The craft stands on four of these, 400,000 a year, and each must also let the light of a small lamp board shine out and take 18 N upward in a bad landing. From the foot's centre on the ground, in mm, it plugs into a round motor seat with its rim at z 4.5, 18.2 outside and 16.2 inside with a 0.3 chamfer, in which two hooks, 3.2 wide, hang opposite each other along y, with barbs that reach radius 7.4 and hold with their upper faces at z 2.6. The board is 9.5 across and 0.8 thick, its underside belongs at z 5 with pins above it at z 6, its wires leave toward +x above z 5.4 through a 3.8 mm gap in the seat's wall, which the motor's three 1.2 mm leads share side by side, and the foot must come off again for repair.

Light and hard landings together point to translucent polycarbonate. The foot is a moulded cup with a 1.1 mm sole.

Its shoulder bears on the seat's rim. Outside the chamfer's edge that ring runs from radius 8.4 to 9.1, about 36 mm² without the wires' gap, so 18 N gives 0.5 MPa. A spigot 16 mm across centres it with 0.1 mm a side.

Two windows go up through the sole to z 2.8. The wall left above them is the catch for the barbs, with 0.2 mm of play, and a thin screwdriver through the same windows frees the hooks. They also let the mould form the catches without slides.

Three ledges carry the board at z 5 and hold its edge with 0.1 mm of play. A 4 mm gap in the wall lets the wires out.

CAD program (build123d, mm):

```python
"""Foot."""

from math import radians, tan
from build123d import *

WALL, DRAFT, GAP = 1, 1, 0.1
SEAT_R = 9.1
SEAT_Z = 4.5
FOOT_BORE_R = 6.9
FOOT_HOOK_R = 7.4
FOOT_HOOK_Z = 2.6
FOOT_HOOK_W = 3.2
LIGHT_R = 4.75
LIGHT_Z = 5
LIGHT_T = 0.8


def lean(height, angle=DRAFT):
    return height * tan(radians(angle))


def prism(points, z0, z1, taper=0, radius=0):
    """An outline at z0, carried to z1 and narrowing by taper."""
    with BuildPart() as part:
        with BuildSketch(Plane.XY.offset(z0)) as outline:
            area = sum(a[0] * b[1] - b[0] * a[1] for a, b in zip(points, [*points[1:], points[0]]))
            Polygon(*(points if area > 0 else points[::-1]), align=None)
            if radius:
                fillet(outline.vertices(), radius)
        extrude(amount=z1 - z0, taper=taper)
    return part.part


def block(x0, x1, y0, y1, z0, z1, taper=0, radius=0):
    """A rectangle at z0, carried to z1 and narrowing by taper."""
    if not taper:
        return prism([(x0, y0), (x1, y0), (x1, y1), (x0, y1)], z0, z1, 0, radius)
    less = lean(abs(z1 - z0), taper)
    with BuildPart() as part:
        for z, inset in ((z0, 0), (z1, less)):
            with BuildSketch(Plane.XY.offset(z)) as outline:
                with Locations(((x0 + x1) / 2, (y0 + y1) / 2)):
                    Rectangle(abs(x1 - x0) - 2 * inset, abs(y1 - y0) - 2 * inset)
                if radius:
                    fillet(outline.vertices(), radius - inset)
        loft(ruled=True)
    return part.part


def turned(points, arc=360):
    """A profile of (radius, z) turned about z."""
    with BuildPart() as part:
        with BuildSketch(Plane.XZ):
            Polygon(*points, align=None)
        revolve(axis=Axis.Z, revolution_arc=arc)
    return part.part


def across_seat(profile, width, z0, z1, taper):
    """Two pieces of a ring, opposite each other along y."""
    with BuildPart() as part:
        add(turned(profile))
        add(block(-width / 2, width / 2, -SEAT_R - 1, SEAT_R + 1, z0, z1, taper), mode=Mode.INTERSECT)
    return part.part


def foot_windows():
    """The barbs catch in these, and a small screwdriver frees them from below."""
    r, top = FOOT_HOOK_R + 0.15, FOOT_HOOK_Z + 0.2
    return across_seat([(r - 1.4, -1), (r + 0.05, -1), (r, top), (r - 1.35, top)], FOOT_HOOK_W + 0.8, -2, top + 1, 1)


spigot, bore, top = SEAT_R - WALL - GAP, FOOT_BORE_R + 0.04, SEAT_Z + 2.3
with BuildPart() as foot:
    with BuildSketch(Plane.XZ) as profile:
        Polygon((0, 0), (8.6, 0), (SEAT_R, SEAT_Z), (spigot, SEAT_Z), (spigot, top - 0.3), (spigot - 0.2, top), (bore, top), (bore - 0.07, 1.1), (0, 1.1), align=None)
        fillet(profile.vertices().group_by(Axis.Y)[0].sort_by(Axis.X)[-1], 1)
        fillet(profile.vertices().filter_by_position(Axis.Y, 1.05, 1.15).filter_by_position(Axis.X, 1, bore), 0.6)
    revolve(axis=Axis.Z)
    with PolarLocations(0, 3, 60):  # ledges for the light board
        add(block(LIGHT_R - 0.8, bore + 0.3, -0.6, 0.6, 1, LIGHT_Z, 0.6))
        add(block(LIGHT_R + GAP, bore + 0.3, -0.55, 0.55, LIGHT_Z, LIGHT_Z + LIGHT_T + 0.3, 1))
    add(foot_windows(), mode=Mode.SUBTRACT)
    add(block(bore - 1, SEAT_R + 1, -2, 2, LIGHT_Z + 0.4, top + 1), mode=Mode.SUBTRACT)  # way for the wires

result = foot.part
```
